A robot's turning column carries a hanging steel bar that must strike a fixed post on the base just past each end of the column's travel, and this part is that post. Heights count from the base's machined boss: the post stands in a 46 mm H7 seat, 45 mm deep with an M12 thread in its floor, 198 mm from the column's axis, beside a rotating case of 345 mm diameter; the bar, 25 mm thick and lying 188 to 213 mm from that axis, leans up to 30° when pushed, and its tip then still reaches down to about 13 mm. The drive can press with 16 kN, and a crash brings up to 130 kN, level and as high as the post reaches, in which the bar must bend and the post must not; 1,500 are needed a year.

The post has to outlast the bar, so it is turned from tempered 42CrMo4 bar, and blackened because paint would be struck off.

It fills the seat with 0.04 mm of play, so the seat takes the blow and the screw only holds the post down. At 46 mm across it clears the rotating case by 2.5 mm.

The full diameter stands 31 mm above the boss, which overlaps the leaning bar's tip by about 18 mm. At the seat's mouth a crash gives 130 kN × 31 mm = 4.0 kN m. Divided by 9,500 mm³ that is about 425 MPa, below the yield of this steel when tempered.

The top 4 mm is a cone from 46 down to 30 mm, which leaves no square edge for the bending bar to catch. A 13.5 mm bore takes the M12 screw, and a 20 mm counterbore, 8 mm deep, takes most of its head.

CAD program (OpenSCAD, mm):

```openscad
// Stop sleeve; z = 0 is its foot on the seat's floor, 45 mm below the boss.
//
// STOP_TOP and the levels of seat and screw count from the base's underside, where the boss is at 200.

$fn = 96;

CLEARANCE = 13.5;  // M12
LEAD_IN = 0.5;
PILOT_PLAY = 0.04;

STOP_D = 46;
STOP_DEPTH = 45;
STOP_TOP = 231;
STOP_SEAT_LEVEL = 200;  // it takes the blow, and the screw only keeps the sleeve in
STOP_SCREW_LEVEL = STOP_SEAT_LEVEL - STOP_DEPTH;

STOP_HEIGHT = STOP_TOP - STOP_SCREW_LEVEL;
STOP_GRIP = STOP_HEIGHT - 4;  // the screw's head is sunk so far that the bending bar passes over it
STOP_END = STOP_HEIGHT + 4;
END_D = 30;
HEAD_D = 20;

// A revolved profile of [diameter, level].
module spun(profile) {
    rotate_extrude()
        polygon([for (p = profile) [p[0] / 2, p[1]]]);
}

module sleeve() {
    d = STOP_D - PILOT_PLAY;
    spun([
        // outside, rising
        [d - 2 * LEAD_IN, 0],
        [d, LEAD_IN],
        [d, STOP_HEIGHT],
        [END_D, STOP_END],
        // inside, falling
        [HEAD_D + 2 * LEAD_IN, STOP_END],
        [HEAD_D, STOP_END - LEAD_IN],
        [HEAD_D, STOP_GRIP],
        [CLEARANCE + 2 * LEAD_IN, STOP_GRIP],
        [CLEARANCE, STOP_GRIP - LEAD_IN],
        [CLEARANCE, LEAD_IN],
        [CLEARANCE + 2 * LEAD_IN, 0]
    ]);
}

sleeve();
```
